Two satellite aerials stand on a drone's rear arms. This part is the upper half of the mount that grips the arm and carries one of them.

Datum: the arm tube's axis.
- Carbon tube, 40 mm outside, which must not be drilled.
- The lower half meets it from below. Its rim is 37 mm along the arm and 63 across, 0.5 mm under the axis. Two 2.9 mm tapping screws come up through it, 25.5 mm to each side, and end 9.5 mm above the axis.
- The aerial, 27 mm across, 48 high and 24 g, screws onto a 1/4-36 jack with 8 mm flats and a nut 1.6 mm thick. Its foot must stand at least 45 mm above the axis.
- The 2.8 mm lead runs down inside, past the tube.
- Sun, spray, knocks in transport. 480 a year.

Since the tube can't be drilled, the mount has to pinch it. This half starts 0.5 mm above the axis, so a 1 mm gap stays between the halves and the screws pull them onto the tube.

It is a hollow cone in glass-filled nylon, with walls of about 2.5 mm. From 37 x 63 mm at the saddle it narrows to 33 x 33 mm at the top, 55 mm up. The cavity opens downward, which lets the core draw straight out and leaves the lead a way past the tube.

Each screw bites into a 2.3 mm pilot hole in a boss. Above the boss a well comes in from outside, so that the plastic is nowhere piled up.

At the top, a round recess sinks the jack's nut flush, which lets the aerial sit flat. Beneath the 2.4 mm of plastic under the nut, a hexagonal pocket 8.2 mm across flats keeps the jack from turning while the aerial is screwed on.

The model, in build123d:

```python
"""Mast top."""

import math
from collections import namedtuple
from build123d import *

AFT = (1, 0, 0)
SIDES = (-1, 1)
ON, UNDER = (Align.CENTER, Align.CENTER, Align.MIN), (Align.CENTER, Align.CENTER, Align.MAX)
PITCH = {2.5: 0.45, 3: 0.5, 4: 0.7, 5: 0.8, 6: 1, 6.35: 0.706, 8: 1.25, 12: 1.75}  # 6.35 is the 1/4-36 of an SMA plug
CLEAR = {2.5: 2.9, 3: 3.4, 4: 4.5, 5: 5.5, 6: 6.6}
Holes = namedtuple("Holes", "spots out d depth kind blind", defaults=("plain", False))
TUBE_D = 40
MAST_WALL = 2.5
MAST_SCREW_Y = 25.5
MAST_SEAT = 6
MAST_TOP = [(0.5, 37, 63, 9), (12, 36, 61, 10), (24, 35.5, 51, 13), (36, 34.5, 40, 15), (55, 33, 33, 16)]
SMA_D = 6.35
SMA_FLATS = 8
SMA_NUT_T = 1.6
SMA_WELL_D = 11.5
SMA_SEAT = 4
SMA_BOSS = (15, 6.5)


def rounded(size, at=(0, 0), plane=Plane.XY):
    with BuildSketch(plane) as sketch, Locations(at):
        RectangleRounded(*size[:3])
    return sketch.sketch


def level(z):
    return Plane.XY.offset(z)


def rod(start, direction, d, length, mode=Mode.ADD):
    with Locations(Plane(start, z_dir=direction)):
        Cylinder(d / 2, length, align=ON, mode=mode)


def core_depth(holes):
    """How deep the tap drill goes."""
    return holes.depth + 3 * PITCH[holes.d]


def core_size(d):
    return round(d - PITCH[d] + 0.001, 2 if d <= 3 else 1)


def drill(*sets):
    for holes in sets:
        with Locations(*[Plane(spot, z_dir=holes.out) for spot in holes.spots]):
            Cylinder(holes.d / 2, holes.depth, align=UNDER, mode=Mode.SUBTRACT)
            if holes.blind and holes.kind == "tapped":
                Cylinder(core_size(holes.d) / 2, core_depth(holes), align=UNDER, mode=Mode.SUBTRACT)


def mast_wells(rows):
    """The floor and the size of the wells over the screws, and the hole under them."""
    return (10, 4.5, 2.3) if rows[-1][0] > 0 else (rows[0][0] - MAST_SEAT, 6.2, CLEAR[3])


def hexagon(flats, z):
    with BuildSketch(level(z)) as sketch:
        RegularPolygon(flats / 2, 6, major_radius=False)
    return sketch.sketch


rows = MAST_TOP

start, tip, (floor, well, hole) = rows[0][0], rows[-1][0], mast_wells(rows)
out = math.copysign(1, tip)
screws = lambda z: [Plane((0, side * MAST_SCREW_Y, z), z_dir=(0, 0, out)) for side in SIDES]
with BuildPart() as half:
    loft([rounded(size, plane=level(z)) for z, *size in rows], ruled=True)
    with BuildPart(mode=Mode.SUBTRACT):
        loft([rounded((length - 2.1 * MAST_WALL, width - 2.3 * MAST_WALL, radius - 1.2 * MAST_WALL), plane=level(z)) for z, length, width, radius in rows], ruled=True)
        rod((0, 0, tip), (0, 0, -out), 60, MAST_WALL, Mode.SUBTRACT)
        with Locations(Plane((0, 0, tip), z_dir=(0, 0, -out))):
            Cone(SMA_BOSS[0] / 2, SMA_BOSS[0] / 2 - 0.3, SMA_BOSS[1], align=ON, mode=Mode.SUBTRACT)
        with Locations(*screws(start)):
            Cone(well / 2 + 2, well / 2 + 2.7, 40, align=ON, mode=Mode.SUBTRACT)
    rod((-30, 0, 0), AFT, TUBE_D, 60, Mode.SUBTRACT)
    drill(Holes([(0, 0, tip)], (0, 0, out), SMA_WELL_D, SMA_NUT_T), Holes([(0, 0, tip)], (0, 0, out), SMA_D + 0.15, SMA_SEAT))
    extrude(hexagon(SMA_FLATS + 0.2, tip - out * SMA_SEAT), -out * (SMA_BOSS[1] - SMA_SEAT), mode=Mode.SUBTRACT)
    with Locations(*screws(floor)):
        Cone(well / 2, well / 2 + 0.7, 40, align=ON, mode=Mode.SUBTRACT)
        Cylinder(hole / 2, abs(floor), align=UNDER, mode=Mode.SUBTRACT)

result = half.part
```
